- Holds a hose clip away from a sprayer's structure. Two places need one:
- On the boom: the clip's M6 screw sits 88 mm in front of a stainless crossbar, 25 mm high, so that the hoses stay out of a swinging arm's way.
- On the mast: the screw sits 44 mm in front of a 50 mm square stainless tube, alongside its flat left face, so that the hoses pass a sliding post.
- The clip is a rubber-lined loop for a 28 mm bundle, with a flat tab 15 mm wide. The bundle's middle lies 24 mm from the screw, on the boom straight outward.
- The bundle weighs a few newtons, but somebody may tug it with 30 N in any direction.
- Rain, wash water and spray chemicals.
- 60 a year for both places together; one part for both would save a drawing and a mix-up.

Both places can share one flat bar if its length suits the longer reach. I make it 98 mm long, with the screw hole 88 mm from the root. On the crossbar it is welded on by its end and gives the full 88. On the mast it is laid along the side face: 44 mm of it overlap the tube for the weld, and the screw comes out 44 mm in front.

A sideways tug is the hard case. 30 N at the bundle, 112 mm out, gives 3.4 N m on a section 16 x 3 mm, or 24 mm³: 140 MPa at the weld, two thirds of the yield of 304. A 2 mm bar would have 11 mm³ and go past it.

The 16 mm height fits the 25 mm crossbar and backs the clip's 15 mm tab. The hole is 6.6 mm, its centre 10 mm from the end, and the free corners are rounded to 5 mm. It is laser cut and tumbled, then passivated once welded.

The part in build123d (millimetres):

```python
"""Boom stay. It lies along y: its root is at y = -66, its screw hole at y = 22 and its free end at y = 32."""

from build123d import *

CLEAR = {3: 3.4, 4: 4.5, 5: 5.5, 6: 6.6, 8: 9, 10: 11}  # clearance holes
STAY_L = 32
STAY_H = 16
STAY_T = 3
STAY_HOLE = 22
BOOM_STAY = 66  # from the origin back to the root: one stay holds its clip outside the sweep of the right arm, and one leads the hoses out past the boom post's way down
back = BOOM_STAY

with BuildPart() as stay:
    with BuildSketch(Plane.YZ):
        with Locations((-back, 0)):
            Rectangle(back + STAY_L, STAY_H, align=(Align.MIN, Align.CENTER))
        fillet(vertices().group_by(Axis.X)[-1], 5)
        with Locations((STAY_HOLE, 0)):
            Circle(CLEAR[6] / 2, mode=Mode.SUBTRACT)
    extrude(amount=STAY_T / 2, both=True)

result = stay.part
```
